- Links shoulder and elbow of a painting robot, 550 mm apart; cables run inside. 300 a year.
- Datum: shoulder axis and the arm's middle plane.
- Shoulder: between cheeks 104 apart. Left, a reducer: Ø130 body, output face 21 left, eight M10 on Ø74, their heads on a steel plate, Ø90 x 4, with a Ø40 spigot. Right, a 75 x 95 x 10 bearing, 30 to 40 from the middle.
- Elbow drum: Ø136, 110 wide, turning inside the arm's end. Left, a reducer: Ø88 body, flange face 70 out, twelve M5 on Ø99. Right, a trunnion: Ø82 pilot, face 68 out, six M5 on Ø95.
- Elbow motor: 60 square, lying across the arm 115 from the elbow axis.
- Stop buffers on the right cheek, 116 from the shoulder axis, bear 53 to 93 from the middle.
- Elbow stops: the elbow turns through 198°. Its web ends on four M4 buffers, Ø15 x 10, at the fork's front, and on a strip, 90 x 10 x 10, at its back.
- Loads: 1,000 N m at the shoulder, 2,200 in an emergency stop; once, 31 kN on a buffer.

The arm is lifted all day and is hollow for cables, so it is a cored sand casting in A356, heat treated to T6, with walls of about 7 mm.

It is a closed box, 96 mm wide, 156 mm deep at the shoulder and about 102 at the elbow motor, following the bending moment. A window in the back lets the core out and gives access to the cables. Beside its upper end the section modulus is about 70,000 mm³, so 1,000 N m gives only 14 MPa, and an emergency stop 31. The blow on a buffer is the worst: 31 kN at 116 mm from the axis bends the box with up to 3,600 N m, which gives 51 MPa at most.

At the top the box opens into a fork, 115 mm inside, which leaves the drum 2.5 mm each side. The motor lies in the fork's root. At the shoulder a 14 mm wall takes the M10 screws. They are tightened to 50 kN each, and their bare heads would press on it with 470 MPa and sink in, so the steel plate spreads the load.

A lug, 40 x 36 mm, meets the buffers. 31 kN at 24.5 mm from its root gives about 80 MPa, half of what A356-T6 yields at, and a 6 mm fillet eases the corner. Without the heat treatment the lug could bend. Inside, the lug runs on to the far wall, so the thin side wall does not carry it alone.

CAD program (build123d, mm):

```python
"""Lower arm."""

import math
from collections import namedtuple
from functools import cache
from build123d import *

Holes = namedtuple("Holes", "plane points d depth kind head sink", defaults=("drill", 0, 0))  # kind: drill, tap, ream, or gauge (reamed down to the drill's cone); head, sink: a counterbore
Seat = namedtuple("Seat", "plane steps")  # a stepped bore: (diameter, depth) from the plane inward
Buffer = namedtuple("Buffer", "d height screw stud")
Motor = namedtuple("Motor", "frame length pilot pcd screw shaft stub flange cap")
Reducer = namedtuple("Reducer", "od flange pcd count screw body front rear_d rear out_d out out_pcd out_count out_screw")


def side(x, way, y=0, z=0):
    """A face that looks right (way 1) or left (-1)."""
    return Plane((x, y, z), x_dir=(0, way, 0), z_dir=(way, 0, 0))


def ahead(y, way, z=0):
    """A face that looks forward (way 1) or back (-1)."""
    return Plane((0, y, z), x_dir=(-way, 0, 0), z_dir=(0, way, 0))


def placed(place, plane):
    return Plane(place * plane.location)


def radial(plane, r, angle):
    """A face that looks away from a plane's z axis."""
    return placed(plane.location * Rot(0, 0, angle), side(r, 1))


def polar(r, angle, y=0):
    return r * math.cos(math.radians(angle)), y + r * math.sin(math.radians(angle))


def ring(pcd, count, start=None, y=0):
    return [polar(pcd / 2, (180 / count if start is None else start) + 360 * k / count, y) for k in range(count)]


def pairs(*points):
    """Each point and its mirror image across the middle line."""
    return [(way * x, y) for x, y in points for way in (1, -1)]


def tan(angle):
    return math.tan(math.radians(angle))


def zero_hole(plane):
    """Two of these lie side by side across a joint; the two pins of the mastering gauge go in only at its zero"""
    return Holes(plane, [(0, 0)], 5, 7, "gauge")


ARM_L = 550  # shoulder to elbow
LEAN = 43
DIP = 19
J3_RANGE = (-22, 176)
OVERRUN = 0.7  # from the end of a range to its buffer
DRAFT, STOCK = 1.2, 2  # castings: draft angle, machining stock
WALL = 7
LEAD = 0.5  # lead-in chamfer of seats and spigots
PLAY = 0.04
WIDE_PLAY = 0.15  # clearance of the pilots over 100 mm, whose seats are circle milled, and of the trunnions, which find their bearing's centre
RING_PLAY = 0.03
PITCH = {3: 0.5, 4: 0.7, 5: 0.8, 6: 1, 8: 1.25, 9.728: 0.907, 10: 1.5, 12: 1.75, 13.157: 1.337, 16: 1.5}
CLEAR = {3: 3.4, 4: 4.5, 5: 5.5, 6: 6.6, 8: 9, 10: 11}
POINT, JIG_POINT = 140, 118  # drill points
TIE_STUD = (5, 7)
M400 = Motor(60, 120, 50, 70, 4, 14, 23, 7, 20)
R2 = Reducer(159, 18, 145, 12, 8, 130, 59, 120, 2.5, 112, 65, 74, 8, 10)
R3 = Reducer(110, 14, 99, 12, 5, 88, 50, 60, 1, 76, 55, 58, 8, 6)
BEARING2 = (75, 95, 10)
SEAL2L = (130, 146, 8)
GREASE_PLUG = (8, 8)
BELT3 = (5, 24, 24, 115)
J2_SEAT_X = -68
LUG_W = 40
LUG_AHEAD = 22
LUG_X = 94
LUG_SPAN, LUG_ROOT = (100, 136), 6  # its inner and outer radius; the fillet at its root
J2_ZERO_WAY = -30  # with the arm upright
ARM_X, ARM_R, ARM_EDGE, HUB_R, HUB_X = 48, 78, 14, 82, 49
FORK_TILT = 10
LOBE_R = 52
DRUM_R = 68
FORK_IN = 57.5
FORK_L = -82
FORK_R = 73
J2_OUT_X, HUB_WALL = J2_SEAT_X - R2.flange + R2.out, 14
CUP_D, CUP_HAUNCH = R2.body + 18, 8  # the cup round the J2 reducer, and the haunch that joins it to the wall behind the seal's seat
HUB_PLATE_D = 90
HUB_BORE = 40
J3_SEAT_X, J3_TRUNNION_X, J3_TRUNNION_D = -70, 68, 82
BACK_TILT = 6
BACK_OFF = 80
BACK_W = 60
BACK_S = (120, 402)
BACK_WINDOW = (34, 146, 340)
SCREW_IN = 6.5
FORK = Location((0, 0, ARM_L), (FORK_TILT, 0, 0))
BACK = placed(Rot(-BACK_TILT, 0, 0), ahead(-BACK_OFF, -1))
FORK_LEFT, FORK_RIGHT = placed(FORK, side(FORK_L, -1)), placed(FORK, side(FORK_R, 1))
FORK_FLUTES = [*((*polar(DRUM_R - SCREW_IN, a), a) for a in (90, 12, 168)), (52, -68, -8), (-52, -68, 188), (0, -BELT3[3] - LOBE_R + SCREW_IN, -90)]
FORK_POINTS = [f[:2] for f in FORK_FLUTES]
J3_PLATE_POINTS = pairs((38, 11), (38, -11))
VENT_D = 8
J3_VENTS = pairs((38, 0))
J3_TUBE_TIE = (32, -66)
ARM_J2_SEAT = Seat(side(-HUB_X, -1), ((SEAL2L[1], SEAL2L[2]), (R2.body + 2, HUB_X + J2_OUT_X - 3), (R2.out_d + 0.5, HUB_X + J2_OUT_X)))
ARM_J2_HOLES = Holes(side(J2_OUT_X, -1), ring(R2.out_pcd, R2.out_count), CLEAR[R2.out_screw], HUB_WALL + 4)
ARM_GREASE_TAP = Holes(radial(side(J2_OUT_X - 7.5, 1), HUB_R, -10), [(0, 0)], GREASE_PLUG[0], HUB_R - R2.body / 2 + 2.5, "tap")  # the outlet, beyond the reducer's main bearing
ARM_BEARING_SEAT = Seat(side(HUB_X, 1), ((BEARING2[1] + RING_PLAY, 19), (HUB_PLATE_D + 1, HUB_X - J2_OUT_X - HUB_WALL)))
ARM_HUB_BORE = Seat(side(J2_OUT_X + HUB_WALL, 1), ((HUB_BORE, HUB_WALL + 1),))
HUB_CORE_D = HUB_PLATE_D + 1 - 2 * STOCK
ARM_J3_SEAT = Seat(FORK_LEFT, ((R3.od + 2, J3_SEAT_X - FORK_L), (R3.body + PLAY, 1 - FORK_L - FORK_IN)))
ARM_J3_TAPS = Holes(placed(FORK, side(J3_SEAT_X, -1)), ring(R3.pcd, R3.count), R3.screw, 14.5, "tap")
ARM_PLATE_TAPS = Holes(FORK_LEFT, [(x, y - BELT3[3]) for x, y in J3_PLATE_POINTS], 4, 9, "tap")
ARM_VENTS = Holes(FORK_LEFT, [(x, y - BELT3[3]) for x, y in J3_VENTS], VENT_D, 16)
ARM_TIE_TAP = Holes(FORK_LEFT, [J3_TUBE_TIE], TIE_STUD[0], TIE_STUD[1] + 1.5, "tap")
ARM_TRUNNION_SEAT = Seat(FORK_RIGHT, ((110, FORK_R - J3_TRUNNION_X), (J3_TRUNNION_D + WIDE_PLAY, 1 + FORK_R - FORK_IN)))
ARM_TRUNNION_TAPS = Holes(placed(FORK, side(J3_TRUNNION_X, 1)), ring(95, 6, 0), 5, 12.5, "tap")
ARM_LEFT_TAPS, ARM_RIGHT_TAPS = (Holes(face, FORK_POINTS, 4, 9, "tap") for face in (FORK_LEFT, FORK_RIGHT))
BACK_POINTS = pairs(*((23.5, 131 + 65 * k) for k in range(5)))
FORK_BACK = placed(FORK * Rot(math.degrees(math.asin((DRUM_R - LOBE_R) / BELT3[3])), 0, 0) * Location((0, -DRUM_R - 1.7, 0), (0, 0, -DRAFT)), ahead(0, -1))
ARM_CLIP_TAP = Holes(FORK_BACK, [(-12, -82)], 4, 9, "tap")
GUIDE_AT = (-18, 372)
ARM_BACK_TAPS = Holes(BACK, [*BACK_POINTS, GUIDE_AT], 4, 13, "tap")
ARM_ZEROS = [zero_hole(radial(side(30, 1), HUB_R - 0.5, J2_ZERO_WAY)), zero_hole(radial(side(-64, 1, 0, ARM_L), DRUM_R + 0.5, 0))]
BOX_Y0 = -22
WEB_SLANT = 42
WEB_TOP_Z = 83
WEB_BACK = placed(Location((0, BOX_Y0, WEB_TOP_Z), (90 - WEB_SLANT, 0, 0)), ahead(0, 1))
WEB = (*(tuple(WEB_BACK.from_local_coords((0, along)))[1:] for along in (2, -45)), (40, 30), (109, 99), (BOX_Y0 - 1.5, 99))
FORK_BUFFER, STOP_STRIP = Buffer(15, 10, 4, 6), (90, 10, 10)
FORK_LIP = ((-7, 2), (1, -15), (26, -21), (9.5, 2))  # it carries the strip
WEB_FACES = placed(Rot(-45, 0, 0), ahead((WEB[2][0] - WEB[2][1]) / math.sqrt(2), -1, 80)), Plane(WEB_BACK.location * Pos(0, -5.5))
FORK_FLOORS = [placed(Location((0, 0, ARM_L), (end + way * OVERRUN - LEAN - DIP, 0, 0)), face.offset(-height))
               for end, way, face, height in zip(J3_RANGE, (-1, 1), WEB_FACES, (FORK_BUFFER.height, STOP_STRIP[2]))]
ARM_BUFFER_TAPS = Holes(FORK_FLOORS[0], pairs((11, 0), (31, 0)), FORK_BUFFER.screw, FORK_BUFFER.stud + 1.5, "tap")


def disc(r, x=0, y=0):
    with BuildSketch() as shape:
        with Locations((x, y)):
            Circle(r)
    return shape.face()


def panel(w, h, r, x=0, y=0):
    with BuildSketch() as shape:
        with Locations((x, y)):
            RectangleRounded(w, h, r) if r else Rectangle(w, h)
    return shape.face()


def outline(points, *radii):
    """A polygon, counter-clockwise, with its corners rounded in turn."""
    with BuildSketch() as shape:
        Polygon(*points, align=None)
        for point, r in zip(points, radii):
            if r:
                fillet(shape.vertices().sort_by_distance((*point, 0))[0], r)
    return shape.face()


def link(a, ra, b, rb):
    """The outline round two circles."""
    way = math.degrees(math.atan2(b[1] - a[1], b[0] - a[0]))
    spread = math.degrees(math.acos((ra - rb) / math.dist(a, b)))
    on = lambda centre, r, angle: Vector(centre) + Vector(polar(r, way + angle))
    with BuildSketch() as shape:
        with BuildLine():
            Line(on(a, ra, -spread), on(b, rb, -spread))
            ThreePointArc(on(b, rb, -spread), on(b, rb, 0), on(b, rb, spread))
            Line(on(b, rb, spread), on(a, ra, spread))
            ThreePointArc(on(a, ra, spread), on(a, ra, 180), on(a, ra, -spread))
        make_face()
    return shape.face()


def block(shape, plane, height, edge=0, draft=0):
    """An outline raised from a plane, with draft, and with its top edge rounded."""
    with BuildPart() as body:
        extrude(shape, amount=height, dir=(0, 0, 1), taper=draft)
        if edge:
            fillet(body.faces().sort_by(Axis.Z)[-1].edges(), edge)
    return body.part.moved(plane.location)


def across(shape, x0, x1, edge=0, draft=0):
    """A side outline (y, z) raised from x0 to x1."""
    if x1 > x0:
        return block(shape, side(x0, 1), x1 - x0, edge, draft)
    return block(shape, side(-x0, 1), x0 - x1, edge, draft).mirror(Plane.YZ)


def parted(shape, left, right, edge=0):
    """A side outline drawn to both sides of the parting plane x = 0."""
    with BuildPart() as body:
        add([across(shape, 0, x, edge, DRAFT) for x in (left, right)])
    return body.part


def turned(profile, plane=Plane.XY):
    """A solid of revolution through (diameter, z) points."""
    with BuildPart() as body:
        with BuildSketch(Plane.XZ):
            Polygon(*[(d / 2, z) for d, z in profile], align=None)
        revolve(axis=Axis.Z)
    return body.part.moved(plane.location)


def drill(*patterns):
    """Drilled, reamed and tapped holes. Threads stand at their major diameter."""
    for h in patterns:
        pilot, more = {"drill": (h.d, 0), "gauge": (h.d, 0), "ream": (h.d - 0.2, 1.5), "tap": (h.d - PITCH.get(h.d, 0), 3 * PITCH.get(h.d, 0))}[h.kind]
        wall = [(h.head, 0), (h.head, -h.sink), (h.d, -h.sink)] if h.head else [(h.d, 0)]
        rest, point = [(pilot, -h.depth), (pilot, -h.depth - more)] if more else [], JIG_POINT if h.kind == "gauge" else POINT
        tool = turned([(0, 0), *wall, (h.d, -h.depth), *rest, (0, -h.depth - more - pilot / 2 / tan(point / 2))])
        add([tool.moved(h.plane.location * Pos(*p)) for p in h.points], mode=Mode.SUBTRACT)


def bore(*seats):
    """Stepped bores, each step with its lead-in."""
    for seat in seats:
        profile, top = [(0, 0)], 0
        for d, depth in seat.steps:
            profile += [(d + 2 * LEAD, -top), (d, -top - LEAD), (d, -depth)]
            top = depth
        add(turned([*profile, (0, -top)], seat.plane), mode=Mode.SUBTRACT)


def face_off(shape, plane, height=12):
    add(block(shape, plane, height), mode=Mode.SUBTRACT)


LOBE = polar(BELT3[3], FORK_TILT - 90, ARM_L)


def fork_outline(inset=0):
    return link((0, 0), DRUM_R - inset, (0, -BELT3[3]), LOBE_R - inset)


def back_outline(inset=0):
    return panel(BACK_W - 2 * inset, BACK_S[1] - BACK_S[0] - 2 * inset, 8, 0, sum(BACK_S) / 2)


def back_window():
    return panel(BACK_WINDOW[0], BACK_WINDOW[2] - BACK_WINDOW[1], 12, 0, sum(BACK_WINDOW[1:]) / 2)


def fork_slot():
    with BuildPart() as slot:
        add(across(disc(DRUM_R + 3.5, 0, ARM_L), -FORK_IN, FORK_IN))
        add([block(panel(2 * FORK_IN, 100, 0, 0, 10), floor, 100) for floor in FORK_FLOORS])
    return slot.part


def stop_lug(more=0):
    inner, outer = LUG_SPAN
    return panel(LUG_W + 2 * more, outer - inner + 2 * more, 4 + more, 0, (inner + outer) / 2).moved(Rot(0, 0, -LUG_AHEAD))


def rooted_lug():
    foot = ARM_X + 0.5
    with BuildPart() as lug:
        add(across(stop_lug(LUG_ROOT + 0.5), ARM_X - ARM_EDGE, foot, draft=DRAFT))
        add(across(stop_lug(), foot, LUG_X, 2, DRAFT))
        fillet(lug.faces().filter_by(Plane.YZ).sort_by(Axis.X)[1].inner_wires()[0].edges(), LUG_ROOT)
    return lug.part


@cache
def arm_skin():
    pad = placed(Rot(-BACK_TILT, 0, 0), Plane.XY)
    with BuildPart() as skin:
        add(parted(link((0, 0), ARM_R, LOBE, LOBE_R - 1), -ARM_X, ARM_X, ARM_EDGE))
        add(parted(disc(HUB_R), -HUB_X - STOCK, HUB_X + STOCK))
        add(parted(link((0, ARM_L), DRUM_R + 1.7, LOBE, LOBE_R + 1.7), FORK_L - STOCK, FORK_R + STOCK))
        add(parted(panel(12, BACK_S[1] - BACK_S[0] + 4, 2, 5.5 - BACK_OFF - STOCK, sum(BACK_S) / 2), -BACK_W / 2 - 1, BACK_W / 2 + 1).moved(pad.location))
        add(rooted_lug())
        add(parted(outline(FORK_LIP), -FORK_IN, FORK_IN).moved(FORK_FLOORS[1].location))
        add(fork_slot(), mode=Mode.SUBTRACT)
    return skin.part


@cache
def arm_room():
    inner, floor = ARM_X - WALL, J2_OUT_X + HUB_WALL + STOCK
    with BuildPart() as room:
        add(parted(link((0, 0), ARM_R - WALL, LOBE, LOBE_R - WALL - 2), -inner, inner, ARM_EDGE - WALL))
        add(across(disc(CUP_D / 2), floor, -ARM_X), mode=Mode.SUBTRACT)  # cup round the J2 reducer
        add(turned([(0, -1), (CUP_D + 2 * CUP_HAUNCH + 2, -1), (CUP_D - 2, CUP_HAUNCH + 1), (0, CUP_HAUNCH + 1)], side(-inner, 1)), mode=Mode.SUBTRACT)  # its haunch
        add(across(disc(BEARING2[1] / 2 + 9), 27, ARM_X), mode=Mode.SUBTRACT)  # collar round the bearing
        add(across(stop_lug(), -ARM_X, ARM_X), mode=Mode.SUBTRACT)  # the lug runs through to the other wall
        add(across(disc(HUB_CORE_D / 2), 26, HUB_X + STOCK + 1))
        add(across(disc(LOBE_R - WALL, *LOBE), FORK_L + 14, FORK_R - 14))
        add(across(disc(DRUM_R + 10, 0, ARM_L), -100, 100), mode=Mode.SUBTRACT)
        add(block(panel(M400.frame + 4, M400.frame + 6, 8, 0, -BELT3[3]), FORK_LEFT.offset(-16), 17 + STOCK))
        add(block(disc(33, 0, -BELT3[3]), FORK_RIGHT.offset(-16), 17 + STOCK))
        add(block(back_window(), BACK.offset(-14), 16 + STOCK))
        add(across(disc(R3.body / 2 - STOCK, 0, ARM_L), 1 - FORK_IN, FORK_L - STOCK - 1))
        add(across(disc(J3_TRUNNION_D / 2 - STOCK, 0, ARM_L), FORK_IN - 1, FORK_R + STOCK + 1))
        add(across(disc(R2.body / 2 - 2), J2_OUT_X - 5, -HUB_X - STOCK - 1))
    return room.part


with BuildPart() as arm:
    add(arm_skin())
    add(arm_room(), mode=Mode.SUBTRACT)
    for way in (1, -1):
        face_off(disc(HUB_R + 3), side(way * HUB_X, way))
    for face in (FORK_LEFT, FORK_RIGHT):
        face_off(fork_outline(-5), face)
    face_off(back_outline(-6), BACK)
    bore(ARM_J2_SEAT, ARM_BEARING_SEAT, ARM_HUB_BORE, ARM_J3_SEAT, ARM_TRUNNION_SEAT)
    drill(ARM_J2_HOLES, ARM_J3_TAPS, ARM_PLATE_TAPS, ARM_TRUNNION_TAPS, ARM_LEFT_TAPS, ARM_RIGHT_TAPS, ARM_BACK_TAPS, ARM_VENTS, ARM_TIE_TAP)
    drill(ARM_GREASE_TAP, ARM_CLIP_TAP, ARM_BUFFER_TAPS, *ARM_ZEROS)

result = arm.part
```
